A USB-B service port on the back of a lab instrument is used only by technicians. The rest of the time it should be covered against dust and splashes from wiping with 70% ethanol.

Datum is the centre of the socket's mouth. The opening is 7.8 x 8.5 mm with 1 mm corners, 9 mm deep. Inside it stands the contact tongue, 3.2 x 5.6 mm, starting 0.6 mm behind the mouth. The panel's cut-out round the socket is 11.8 x 12.8 mm with 0.3 mm corners and should be covered too. The socket's mouth stands 0.3 mm proud of the panel. The cap goes in through a slot in the housing, which runs along the 12.8 mm side and is 17.5 mm wide; its nearer edge is 6.6 mm from the datum. Other ports leave 18 mm free along the 12.8 mm side.

It must stay in when the instrument is carried, and come out by fingernail with less than 10 N. Quantity: 3,000 a year.

A soft plug can hold itself by friction, so no clip is needed. It is injection-moulded in TPE in one shot, parted level with the flange's outer face, so that the flange's rim and lip draw with the plug.

The plug is 8 x 8.7 mm at its root, 0.2 mm over the opening, and goes 5 mm into the socket. With 1° draft its tip is almost the opening's own size, so it starts easily and tightens as it goes in.

It is hollow for two reasons. The contact tongue needs the room, and walls of 0.8 to 1 mm give way instead of jamming. The pull is estimated at 7 N, to be tested.

The flange is 12.6 x 13.4 mm, 0.3 mm or more past the panel's cut-out on all four sides, and 1.3 mm thick inside its rim. Its corners are 0.7 mm, because corners of 1.6 mm would leave the cut-out's corners bare by about 0.05 mm. A flat flange would rest on the socket, 0.3 mm off the panel, and a wet wipe could push ethanol under it. So its edge has a rim underneath, 0.5 mm wide, that meets the panel. The rim is 0.5 mm deep, which leaves 0.2 mm over the socket, so that one standing a little further out doesn't hold the rim off the panel. The rim leaves a fingernail nothing to get under, so the flange also has a lip at one end of its 13.4 mm length, 10 mm wide, 1.5 mm long and 1 mm thick, level with its outer face. That leaves 0.8 mm between lip and panel for the nail, and makes the flange 14.9 mm long, within the 18 mm free. The cap has no tether, so it can be mislaid.

CAD program (FreeCAD, mm):

```python
"""Socket cap."""

from math import radians, tan

import FreeCAD as App
import Part
from FreeCAD import Vector


def outline(w, h, r, z):
    """A rectangle with round corners, centred on the z axis."""
    x, y = w / 2 - r, h / 2 - r
    corners = ((x, y, 0), (-x, y, 90), (-x, -y, 180), (x, -y, 270))
    arcs = [Part.makeCircle(r, Vector(cx, cy, z), Vector(0, 0, 1), a, a + 90) for cx, cy, a in corners]
    edges = []
    for i, arc in enumerate(arcs):
        following = arcs[(i + 1) % 4]
        edges += [arc, Part.makeLine(arc.Vertexes[-1].Point, following.Vertexes[0].Point)]
    return Part.Wire(edges)


def pad(w, h, z0, z1, r, draft):
    """A rectangle with round corners, extruded from z0 to z1 and narrowing by the draft."""
    less = abs(z1 - z0) * tan(radians(draft))
    return Part.makeLoft([outline(w, h, r, z0), outline(w - 2 * less, h - 2 * less, r - less, z1)], True, True)


piece = pad(12.6, 13.4, -0.3, 1.5, r=0.7, draft=-1)  # widens toward the mould's parting, at its outer face
piece = piece.cut(pad(11.6, 12.4, -0.3, 0.2, r=0.2, draft=1))  # leaves a rim that meets the panel, and room over the socket
piece = piece.fuse(Part.makeBox(10, 3, 1, Vector(-5, 5.2, 0.5)))  # the lip for a fingernail
piece = piece.fuse(pad(8, 8.7, 0.2, -5, r=1, draft=1)).removeSplitter()  # grips in the USB-B socket
piece = piece.cut(pad(6.2, 6.9, -5, 0, r=0.5, draft=1))

result = piece
Part.show(result)
```
